A small camera looks down beside a robot's touch stylus. Something has to hang it from the plate above.

- Datum: underside of the plate at z = 0, midway between two Ø3.4 holes at y = ±9. M3 screws come down through them and reach 5.5 mm below the plate.
- Camera: 29 × 29 mm and 42 mm long, top at z = −1, with one side face at x = +5. That face has two M3 threads, 6 mm deep, at y = ±9, z = −24.
- Camera and lens weigh 105 g, with their centre about 20 mm from the datum in x.
- The side toward −x is open during assembly; later a post stands there, with its face at x = −38.5.
- Indoor use on a moving arm; 200 a year.

With 1 N of camera to hold, stiffness and simple machining matter more than strength. A solid block does it: 10 × 30 × 32 mm, cut from flat 6061 bar, with no bend to set the camera's angle.

The bar's 10 mm thickness places the camera's face at x = +5 with the top threads in the middle, and leaves 3.5 mm of metal on either side of each M3 thread. The 30 mm width backs the whole camera.

Two threads, 10 mm deep, take the plate's screws. Two Ø3.4 cross holes at z = −24 take M3 × 14 screws into the camera, with 4 mm in its threads. The cross holes begin 12 mm below the ends of the top threads, so they do not meet. Another 8 mm of block below their axes supports the camera's side. The part is tumbled and left bright.

The part in FreeCAD (millimetres):

```python
"""Camera bracket."""

import FreeCAD as App
import Part
from FreeCAD import Vector

CLEAR = {2: 2.4, 2.5: 2.9, 3: 3.4, 4: 4.5, 5: 5.5, 6: 6.6, 8: 9}  # ISO 273, medium
CAMERA_BRACKET, BRACKET_SCREWS = (10, 30, 32), 18


def make_camera_bracket():
    length, width, height = CAMERA_BRACKET
    bracket = Part.makeBox(length, width, height, Vector(-length / 2, -width / 2, -height))
    holes = []
    for y in (-BRACKET_SCREWS / 2, BRACKET_SCREWS / 2):
        holes.append(Part.makeCylinder(3 / 2, 10, Vector(0, y, 0), Vector(0, 0, -1)))
        holes.append(Part.makeCylinder(CLEAR[3] / 2, length, Vector(length / 2, y, 8 - height), Vector(-1, 0, 0)))
    return bracket.cut(holes)


result = make_camera_bracket()
Part.show(result)
```
